- Carries a control board in an instrument's side wall and is its visible panel.
- Datum: the centre of the wall's opening, on its outer face; x along the wall, y up, z out.
- Wall: R55 convex along x. Opening 51 x 34 mm, R3 corners.
- Four 2 mm countersunk wood screws, square to the wall, 20 mm along it either way, at y = ±21.5.
- Board: 45 x 28 x 1.6 mm, front face at z = -11, put in from behind; four 2.2 x 8 mm tapping screws at (±19.2, ±10.7).
- Through the panel: 6 mm shafts at (±11, -1), a 3.5 mm key at (0, -8.5), and seven 3 mm lamps at y = 10, 4.8 mm apart about x = 0.
- Knobs, 11 mm across, turn with their undersides at z = 3.
- Finger pushes on key and knobs.
- 10,000 a year.

Panel, board mount and dust skirt make one ABS moulding.

The flange is 62 x 51 mm and follows the wall's curve. At 2.5 mm thick, its crest stays 0.5 mm below the knobs. The screw holes lean with the curve, so the heads sit square, and stand 4 mm in from the upper and lower edges.

Behind it a 1.5 mm skirt surrounds the board with 0.8 mm to spare and runs 4 mm past its back. Outside, it passes the wall's opening with about 0.5 mm all round.

Four bosses reach down to z = -11 and set the board's height. The curved wall leaves them about 7.5 mm long at the screws, enough for the 6.4 mm of thread that passes the board. Their bores narrow from 1.84 mm for draft and end at the flange, so the board's screws don't show outside.

The panel's holes are 6.8 mm for the shafts, 4.4 mm for the key and 3.4 mm for the lamps, so nothing rubs if the board sits slightly off.

The model, in CadQuery:

```python
"""Preamp case."""

from math import cos, degrees, radians, sin
import cadquery as cq

DEPTH = 74
RIM_ARCS = [(145, -22), (66, -89), (164, -17), (46, 68), (55, -68), (46, -52)]  # radius and turn, from the tail
RIM_EASE = 2  # straight run ahead of each arc
FLANGE_T, FLANGE_H, CASE_WALL = 2.5, 51, 1.5
CASE_SCREW_Y, CASE_HOLE, CASE_SINK = FLANGE_H / 2 - 4, 2.3, 4.1  # the screws stand two diameters in from the edge
DRAFT = 0.5
PORT_AT, PORT_FLANGE, PORT_SCREWS = 304, 62, 20  # at: along the rim from the tail; screws: either way from there
PCB_L, PCB_W, PCB_T, PCB_Z = 45, 28, 1.6, -11
PCB_SCREWS = [(x, y) for x in (-19.2, 19.2) for y in (-10.7, 10.7)]
POTS = [(-11, -1), (11, -1)]
KEY = (0, -8.5)
LAMPS = [(4.8 * k, 10) for k in range(-3, 4)]  # G, C, E, A, flat, true, sharp
SHAFT_D = 6

# The port sits on the fifth arc of the rim, with the tail toward +x
PORT_R, PORT_TURN = RIM_ARCS[4]
ARC_START = sum(RIM_EASE + r * radians(abs(turn)) for r, turn in RIM_ARCS[:4]) + RIM_EASE
TAILWARD = (PORT_AT - ARC_START) / PORT_R
NECKWARD = radians(abs(PORT_TURN)) - TAILWARD


def port_body(inset):
    """The body's bulk, inset from its wall, in a case's coordinates."""
    r = PORT_R - inset
    x1, z1 = -r * sin(NECKWARD), r * cos(NECKWARD) - PORT_R
    x2, z2 = r * sin(TAILWARD), r * cos(TAILWARD) - PORT_R
    x0, z0 = x1 - RIM_EASE * cos(NECKWARD), z1 - RIM_EASE * sin(NECKWARD)
    x3, z3 = x2 + RIM_EASE * cos(TAILWARD), z2 - RIM_EASE * sin(TAILWARD)
    return (
        cq.Workplane("XZ")
        .moveTo(x0, -DEPTH / 2)
        .lineTo(x0, z0)
        .lineTo(x1, z1)
        .threePointArc((0, -inset), (x2, z2))
        .lineTo(x3, z3)
        .lineTo(x3, -DEPTH / 2)
        .close()
        .extrude(DEPTH / 2, both=True)
    )


def flange():
    """A case's curved flange; its four countersunk holes stand square to it."""
    plate = (
        cq.Workplane("XY", origin=(0, 0, -14))
        .box(PORT_FLANGE, FLANGE_H, 20, centered=(True, True, False))
        .edges("|Z")
        .fillet(4)
        .intersect(port_body(-FLANGE_T))
        .faces(">Z")
        .edges()
        .fillet(1)
        .cut(port_body(0))
    )
    for way in (-1, 1):
        seat = (
            cq.Workplane("XY", origin=(0, 0, -PORT_R))
            .transformed(rotate=(0, way * degrees(PORT_SCREWS / PORT_R), 0))
            .transformed(offset=(0, 0, PORT_R + FLANGE_T))
        )
        plate = (
            plate.copyWorkplane(seat)
            .pushPoints([(0, -CASE_SCREW_Y), (0, CASE_SCREW_Y)])
            .cskHole(CASE_HOLE, CASE_SINK, 90, depth=6)
        )
    return plate


def rounded(length, width, radius):
    return cq.Sketch().rect(length, width).vertices().fillet(radius)


def pcb_cones(r1, r2):
    cone = cq.Solid.makeCone(r1, r2, -PCB_Z)
    return (
        cq.Workplane("XY", origin=(0, 0, PCB_Z))
        .pushPoints(PCB_SCREWS)
        .eachpoint(lambda loc: cone.moved(loc))
    )


skirt = PCB_Z - PCB_T - 4
cavity = (
    cq.Workplane("XY", origin=(0, 0, skirt))
    .placeSketch(rounded(PCB_L + 1.6, PCB_W + 1.6, 1))
    .extrude(1 - skirt, taper=DRAFT)
)
case = (
    cq.Workplane("XY", origin=(0, 0, skirt))
    .placeSketch(rounded(PCB_L + 1.6 + 2 * CASE_WALL, PCB_W + 1.6 + 2 * CASE_WALL, 1 + CASE_WALL))
    .extrude(1 - skirt, taper=-DRAFT)
    .cut(cavity)
    .union(pcb_cones(2.3, 2.45))
    .cut(pcb_cones(0.92, 0.8))
    .intersect(port_body(0))
    .union(flange())
)
for places, d in ((POTS, SHAFT_D + 0.8), ([KEY], 4.4), (LAMPS, 3.4)):
    case = case.cut(cq.Workplane("XY").pushPoints(places).circle(d / 2).extrude(4, both=True))

result = case
```
